- Tail of an 8.3 kg robotic mower: it carries the casters and charging port, and keeps feet away from the blades.
- Datum: ground under the drive axle's middle, x to the tail.
- Chassis: a tub that narrows from y ±111 at x 48 to ±69 at x 243; lugs with undersides at z 152, screws at x 165, y ±116 and x 238, y ±99.
- Chassis shelf behind the tub, to x 282 and y ±64, underside also at z 152: the heads of the post screws lie under it at x 270, y ±52; a 12 mm stop switch goes through it at x 272, y 22, and the tail lead at x 271, y 0.
- Caster beam: hangs on an 8 mm pin along x at x 298, z 128. It is 16 mm wide, rocks 3° each way and drops 11.5 mm. Two clamps close under the pin at x 285 and 311, with screws at y ±12.5.
- Casters sweep a 62 mm radius about x 298, y ±86.
- Drive wheels: radius 105.5 about z 105.5, outer faces at y ±175.
- Charging port: throat 65 wide and 27 high, centred at z 157.5, from x 298 back, flaring to 108 wide behind x 323; screws at x 326, y ±45.
- Load: the mower set down hard on its tail, 160 N up into the pin.
- Wet grass, stones; 60,000 a year.

Casters, port and side guard all need the same thing, a stiff piece behind the chassis, so I make one moulding with 3 mm walls. PP-GF30 stands wet grass and is stiff enough to hold the port in line with the casters.

A deck at z 152 lies under the chassis lugs and is cut away for the tub. A channel sunk to z 143.5 takes the port's throat, and a notch behind it clears the flare.

The beam's pin bears in two ribs under the deck, each about 3 mm thick there. With 160 N that is 160 / (2 x 3 x 8), some 3 MPa. Four bosses beside them take the clamps' screws.

The walls come down to a hem between z 44 and 70, and swell round the casters so that these can swivel. Below the axle, the front edge follows the tyre 4 to 6 mm outside its radius. Three slanted gills a side and the small pimples at the back belong to the outer face. Hem and front edge form the mould's parting line, but the pimples stand 0.55 mm out of a nearly upright wall and would catch as the mould opens up and down. A slide that draws to the rear must form that patch.

CAD program (build123d, mm):

```python
"""Rear skirt."""

import math
from functools import cache
from build123d import *

WALL = 3
DRAFT = 1
SHUT_OFF = 3
COVE = WALL / 2
PILOT = 3.4
BOSS = 9
SIDES = (-1, 1)
CASTER_X = 298
BEAM_W = 16
BEAM_PIVOT = 128
SADDLE_X, SADDLE_Y, SADDLE_Z = 13, 12.5, BEAM_PIVOT - 4.1
TUB = [(-143, 44), (-50, 111), (48, 111), (243, 69)]   # outline at the rim, one side
FLANGE_Z = 152
POSTS = [(x, s * y) for x, y in [(-107, 94), (270, 52)] for s in SIDES]
SKIRT_SCREWS = [(x, s * y) for x, y in [(165, 116), (238, 99)] for s in SIDES]
SWITCH_AT = (272, 22)
SKIRT_EDGE = [(50, 0, 41), (52, -110, 41), (72, -174, 42), (105, -185, 43), (136, -183, 44), (170, -179, 45.5), (203, -174, 47), (237, -169, 48.5), (270, -165, 50.5), (300, -161, 53), (329, -151, 56), (353, -133, 59), (366, -110, 61), (368, -85, 63), (363, -61, 68), (356, -41, 70), (358, -20, 70), (359, 0, 70)]
SKIRT_DOME = [0] * 7 + [0.3, 0.8, 1, 1, 0.7, 0.3, 0.2, 0.1, 0, 0, 0]   # how full the flare over the caster is
SKIRT_WAIST = [(56, 0), (58, -106), (77, -168), (107, -178), (136, -175), (169, -170), (201, -163), (233, -154), (263, -143), (289, -130), (310, -115), (327, -98), (338, -82), (346, -67), (351, -52), (355, -36), (357, -18), (358, 0)]
WAIST_Z, SKIRT_FRONT, SKIRT_TOE = 112, 114, (98, 57)
GILLS = [((146, 53), (168, 90)), ((199, 55), (223, 104)), ((256, 60), (279, 119))]
SKIRT_SHOULDER = [(158, 88), (200, 100), (240, 111), (280, 122), (306, 129)]
PORT_Y = 54
PORT_Z = 157.5
PORT_H = 27
THROAT_Y = 30
THROAT_X = 323
PORT_FLARE = 34
PORT_SCREWS = [(326, -45), (326, 45)]
CHANNEL_X, CHANNEL_Y, CHANNEL_Z = (297, 322), 36, 143.5   # sunk in the skirt's deck for the port


def tan(degrees):
    return math.tan(math.radians(degrees))


def pin(d, z0, z1, at=(0, 0)):
    return Solid.make_cylinder(d / 2, abs(z1 - z0), Plane((*at, min(z0, z1))))


def cone(d, z0, z1, at=(0, 0), draft=DRAFT):
    """A round boss, d across at z0, that narrows toward z1."""
    way = Plane((*at, z0), z_dir=(0, 0, 1 if z1 > z0 else -1))
    return Solid.make_cone(d / 2, d / 2 - abs(z1 - z0) * tan(draft), abs(z1 - z0), way)


def brick(xs, ys, zs):
    return Solid.make_box(*(abs(b - a) for a, b in (xs, ys, zs)), Plane(tuple(min(v) for v in (xs, ys, zs))))


def outline(points, r=0):
    """A flat face with these corners, rounded by r."""
    face = Face(Wire.make_polygon([(x, y, 0) for x, y in points]))
    face = face if face.normal_at().Z > 0 else Face(Wire.make_polygon([(x, y, 0) for x, y in points[::-1]]))
    return face.fillet_2d(r, face.vertices()) if r else face


def oblong(xs, ys, r=0):
    return outline([(xs[0], ys[0]), (xs[1], ys[0]), (xs[1], ys[1]), (xs[0], ys[1])], r)


def grown(face, by):
    return Face(face.outer_wire().offset_2d(by)) if by else face


def prism(face, z0, z1, draft=0):
    """The face at z0, drawn to z1; with draft it narrows on the way."""
    face = face if face.normal_at().Z > 0 else -face
    rise = Vector(0, 0, abs(z1 - z0))
    solid = Solid.extrude_taper(face, rise, draft) if draft else Solid.extrude(face, rise)
    return (solid if (z1 > z0) == (solid.center().Z > 0) else solid.mirror(Plane.XY)).translate((0, 0, z0))


def rib(a, b, t, z0, z1, draft=0.6):
    """A drafted wall, t thick at z0, from a to b in plan."""
    a, b = Vector(a), Vector(b)
    side = (b - a).normalized().cross(Vector(0, 0, t / 2))
    return prism(outline([(p.X, p.Y) for p in (a + side, b + side, b - side, a - side)]), z0, z1, draft)


def side_face(runs):
    """A face in the side view (x, z) from runs of points: straight with two, smooth with more."""
    runs = [[Vector(x, 0, z) for x, z in run] for run in runs]
    edges = [Edge.make_line(*run) if len(run) == 2 else Edge.make_spline(run) for run in runs]
    edges += [Edge.make_line(a[-1], b[0]) for a, b in zip(runs, runs[1:] + runs[:1]) if (a[-1] - b[0]).length > 1e-6]
    return Face(Wire(edges))


def across(face, y0, y1):
    return Solid.extrude(face.translate((0, y0, 0)), (0, y1 - y0, 0))


def both(shape):
    return [shape, shape.mirror(Plane.XZ)]


def notch(d, z, to, at=0):
    """A slot for a pin d across, seen along the pin: round at the height z, open toward the height to."""
    way, flare = math.copysign(1, to - z), abs(to - z) * tan(1.5)
    left, right = Vector(at - d / 2, z), Vector(at + d / 2, z)
    return Face(Wire([Edge.make_three_point_arc(left, (at, z - way * d / 2), right), *Wire.make_polygon([right, (right.X + flare, to), (left.X - flare, to), left], close=False).edges()]))


def pimples(spots):
    """Small low domes on a skin, at (point, normal) pairs."""
    return [Plane(spot - normal * 0.85, x_dir=-normal, z_dir=normal.cross(Vector(0, 1, 0))) * Solid.make_sphere(1.4) for spot, normal in spots]


def half_line(points):
    ends = [Vector(0, points[1].Y, 0), Vector(0, -points[-2].Y, 0)]
    return Edge.make_spline(points, ends, parameters=list(range(len(points))), scale=False)


def ring(points, z=None):
    """The ring through these points, with one more between each two."""
    line = half_line([Vector(p[0], p[1], p[2] if z is None else z) for p in points]).geom_adaptor()
    return [Vector(line.Value(k / 2)) for k in range(2 * len(points) - 1)]


def ring_wire(points):
    left = half_line(points)
    return Wire([left, left.mirror(Plane.XZ)])


def tangents(points):
    flip = lambda p: Vector(p.X, -p.Y, p.Z)
    closed = [flip(points[1]), *points, flip(points[-2])]
    return [((c - b).normalized() + (b - a).normalized()).normalized() for a, b, c in zip(closed, closed[1:], closed[2:])]


def shifted(points, out=0.0, up=0.0, z=None):
    """The ring moved outward in plan, and up or to the height z."""
    ways = [Vector(t.Y, -t.X, 0).normalized() for t in tangents(points)]
    return [p + w * out + Vector(0, 0, up if z is None else z - p.Z) for p, w in zip(points, ways)]


def blend(a, b, c, d, steps=5):
    """Rings on a smooth curve from a to d that leaves toward b and arrives from c."""
    shares = [k / steps for k in range(steps + 1)]
    return [[p * (1 - t) ** 3 + q * 3 * t * (1 - t) ** 2 + r * 3 * t * t * (1 - t) + s * t ** 3 for p, q, r, s in zip(a, b, c, d)] for t in shares]


def inside(bands, wall):
    """The same bands one wall further in. They run upward and inward; the first ring keeps its height."""
    rings = [bands[0][0]] + [r for band in bands for r in band[1:]]
    moved = []
    for k, here in enumerate(rings):
        spans = [(rings[j], rings[j + 1]) for j in (k - 1, k) if 0 <= j < len(rings) - 1]
        row = []
        for i, (p, t) in enumerate(zip(here, tangents(here))):
            normals = [t.cross(b[i] - a[i]).normalized() for a, b in spans]
            first, last = normals[0], normals[-1]
            row.append(p - (first + last) * (wall / (1 + first.dot(last))))
        moved.append(row)
    moved[0] = [Vector(q.X, q.Y, p.Z) for p, q in zip(rings[0], moved[0])]
    starts = [sum(len(b) - 1 for b in bands[:k]) for k in range(len(bands))]
    return [moved[s:s + len(band)] for s, band in zip(starts, bands)]


def skin(bands, caps=()):
    """The solid inside these bands of rings and flat caps."""
    faces = [f for band in bands for f in Shell.make_loft([ring_wire(r) for r in band], len(band) == 2).faces()]
    return Solid(Shell(faces + [Face(ring_wire(r)) for r in caps])).fix()


def hit(shape, start, way):
    """Where a ray first meets a shape, and the normal there."""
    return min(shape.find_intersection_points(Axis(start, way)), key=lambda found: (found[0] - Vector(start)).length)


@cache
def skirt_bands(wall=0.0):
    edge, waist = ring(SKIRT_EDGE), ring(SKIRT_WAIST, WAIST_Z)
    full = [(SKIRT_DOME[k // 2] + SKIRT_DOME[(k + 1) // 2]) / 2 for k in range(len(edge))]
    lip = [p + (q - p) * (0.07 - 0.03 * f) + Vector(0, 0, 2.5 + 2 * f) for p, q, f in zip(edge, waist, full)]
    top = shifted(waist, -3, z=FLANGE_Z)
    toward = lambda p, q, inward, upward: Vector(p.X + (q.X - p.X) * inward, p.Y + (q.Y - p.Y) * inward, p.Z + (q.Z - p.Z) * upward)
    knee = [toward(p, q, 0.5 - 0.25 * f, 0.46 + 0.1 * f) for p, q, f in zip(lip, waist, full)]
    neck = [toward(p, q, 0.96 - 0.06 * f, 0.62 + 0.05 * f) for p, q, f in zip(lip, waist, full)]
    bands = [[edge, lip], blend(lip, knee, neck, waist), [waist, top]]
    if wall:
        bands = inside(bands, wall)
        bands[-1][-1] = shifted(bands[-1][-1], z=FLANGE_Z - wall)
    return bands


def tub_plan(out=0.0):
    return grown(outline(TUB + [(x, -y) for x, y in TUB[::-1]], 14), out)


def skirt_front(back=0.0):
    """All that lies ahead of the skirt's front edge, which follows the wheel down to its toe."""
    x, z = SKIRT_TOE
    return across(side_face([[(SKIRT_FRONT, 170), (SKIRT_FRONT - 3, 100)], [(SKIRT_FRONT - 3, 100), (107, 79), (x, z)], [(x, z - 2 + back), (112, 52 + back), (125, 46 + back), (142, 42 + back)],
                             [(142, -20), (20, -20)], [(20, -20), (20, 170)]]), -260, 260)


def port_notch():
    """The room for the port's flare in the skirt's deck and rear wall."""
    side = [(THROAT_X + 2, THROAT_Y + 4.6), (THROAT_X + 2 + (PORT_Y - THROAT_Y - 3.4) / tan(PORT_FLARE), PORT_Y + 1.2), (400, PORT_Y + 1.2)]
    return prism(outline(side + [(x, -y) for x, y in side[::-1]]), PORT_Z - PORT_H / 2 - 0.3, 160, -SHUT_OFF)


def port_channel():
    """The room for the port's throat."""
    return prism(oblong((CHANNEL_X[0], 345), (-CHANNEL_Y, CHANNEL_Y)), CHANNEL_Z, FLANGE_Z + 1, -SHUT_OFF)


@cache
def make_rear_skirt():
    outer, inner = skirt_bands(), skirt_bands(WALL)
    blank = skin(outer + inner + [[outer[0][0], inner[0][0]]], [outer[-1][-1], inner[-1][-1]])
    with BuildPart() as skirt:
        add(blank)
        fillet(skirt.faces().filter_by(GeomType.PLANE).sort_by(Axis.Z)[-2].edges(), COVE)   # under the deck
        # three slanted gills a side
        for (x0, z0), (x1, z1) in GILLS:
            sections = []
            for share, high in [(0, 0.2), (0.35, 1.1), (0.7, 1.7), (0.92, 1.7), (1, 0.2)]:
                x, z = x0 + (x1 - x0) * (0.55 * share + 0.45 * share ** 3), z0 + (z1 - z0) * share
                spot = lambda dx, out: hit(blank, (x + dx, -300, z), (0, 1, 0))[0] + Vector(0, -out, 0)
                sections.append(Wire.make_polygon([spot(-3, -0.9), spot(0.5, high), spot(19, -0.9)]))
            add(both(Solid.make_loft(sections)))
        # the shoulder that runs along their upper ends
        spot = lambda x, z, out: hit(blank, (x, -300, z), (0, 1, 0))[0] + Vector(0, -out, 0)
        sections = [Wire.make_polygon([spot(x, z + 4, -0.9), spot(x, z, high), spot(x, z - 10, high - 0.4), spot(x, z - 20, -0.9), spot(x, z - 10, -2)]) for (x, z), high in zip(SKIRT_SHOULDER, (-0.3, 0.7, 0.8, 0.7, -0.3))]
        add(both(Solid.make_loft(sections)))
        spots = [hit(blank, (400, 16 * (k + row % 2 / 2), 77 + 7 * row), (-1, 0, 0)) for row in range(3) for k in range(-2, 3 - row % 2)]
        add(pimples(spots))
        add(skirt_front(), mode=Mode.SUBTRACT)
        # the deck: room for the tub, the posts' screws, the stop switch, the tail lead and the port
        add([prism(tub_plan(18), 140, 160), brick((250, SWITCH_AT[0] + 7.5), (-8, SWITCH_AT[1] + 8), (140, 160))] + [brick((240, x + 6), (y - 6, y + 6), (140, 160)) for x, y in POSTS[2:]], mode=Mode.SUBTRACT)
        add(prism(oblong((CHANNEL_X[0] - WALL, CHANNEL_X[1]), (-CHANNEL_Y - WALL, CHANNEL_Y + WALL)), FLANGE_Z - 1, CHANNEL_Z - WALL, 1))
        add([port_channel(), port_notch()], mode=Mode.SUBTRACT)
        # bosses for the tub and the port, and the saddles of the caster beam
        saddles = [(CASTER_X + s * SADDLE_X, t * SADDLE_Y) for s in SIDES for t in SIDES]
        add([cone(BOSS + 0.4, FLANGE_Z - 1, FLANGE_Z - 16, at) for at in SKIRT_SCREWS + PORT_SCREWS] + [pin(8, FLANGE_Z - 1, FLANGE_Z + 0.18, at) for at in PORT_SCREWS])
        roof = lambda x: CHANNEL_Z if x > CASTER_X else FLANGE_Z
        add([cone(BOSS + 0.4, roof(at[0]) - 1, SADDLE_Z, at, 0.6) for at in saddles])
        add([rib((CASTER_X + s * (BEAM_W / 2 + 1.9), -SADDLE_Y), (CASTER_X + s * (BEAM_W / 2 + 1.9), SADDLE_Y), 3.6, roof(CASTER_X + s) - 1, SADDLE_Z) for s in SIDES])
        add(Plane.YZ * prism(notch(8.2, BEAM_PIVOT - 0.08, BEAM_PIVOT - 5), CASTER_X - 20, CASTER_X + 20), mode=Mode.SUBTRACT)
        add([pin(PILOT, 130, 160, at) for at in SKIRT_SCREWS + PORT_SCREWS] + [pin(PILOT, 120, roof(at[0]) - 2.5, at) for at in saddles], mode=Mode.SUBTRACT)
    return skirt.part


result = make_rear_skirt()
```
